At the top of an air stand, a square column of 200 mm with 5 mm walls ends level with a 50 mm square post, whose axis is 395 mm away. The column is an exhaust riser for 1000 m³/h of filtered air with traces of solvent. A shop duct of 160 mm bore goes on above it, centred on the column; its flange has four M6 screws at the corners of a 140 mm square. The part wanted here closes both uprights, ties them together and receives the duct. Four a year are enough.

One flat plate can close, tie and carry the flange, so I cut it by laser from 6 mm mild steel and weld it to both uprights.

It is 560 x 240. The uprights measure 520 over their outer faces and 200 across, so the plate stands 20 mm beyond them all round and gives the weld a ledge.

The opening is 160 mm, the same as the duct, so the air meets no step there; it leaves at 0.278/0.0201 = 14 m/s. The column is 190 inside, so the plate reaches inward over its mouth, and the four screw holes fall on that inner part. They are tapped M6 straight into the plate, since nobody can hold a nut inside a closed riser. Six millimetres give six turns of thread. The threads are masked when the stand is painted.

The part in CadQuery (millimetres):

```python
"""Stand cap."""

import cadquery as cq

STAND_BASE = (560, 400)
STAND_COLUMN, STAND_POST, STAND_PANEL_W, STAND_PANEL_T, STAND_EDGE = (200, 200, 5), (50, 50, 3), 270, 6, 20
STACK_D = 160

STAND_POST_X = STAND_EDGE + STAND_POST[0] / 2 - STAND_BASE[0] / 2
STAND_PANEL_X = STAND_POST_X + (STAND_POST[0] + STAND_PANEL_W) / 2
STAND_COLUMN_X = STAND_PANEL_X + (STAND_PANEL_W + STAND_COLUMN[0]) / 2


def make_stand_cap():
    return (
        cq.Workplane("XY")
        .box(STAND_BASE[0], STAND_COLUMN[1] + 2 * STAND_EDGE, STAND_PANEL_T, centered=(True, True, False))
        .edges("|Z")
        .fillet(10)
        .faces(">Z")
        .workplane(origin=(STAND_COLUMN_X, 0, 0))
        .hole(STACK_D)
        .rarray(STACK_D - 20, STACK_D - 20, 2, 2)
        .hole(6)  # for the duct's flange
    )


result = make_stand_cap()
```
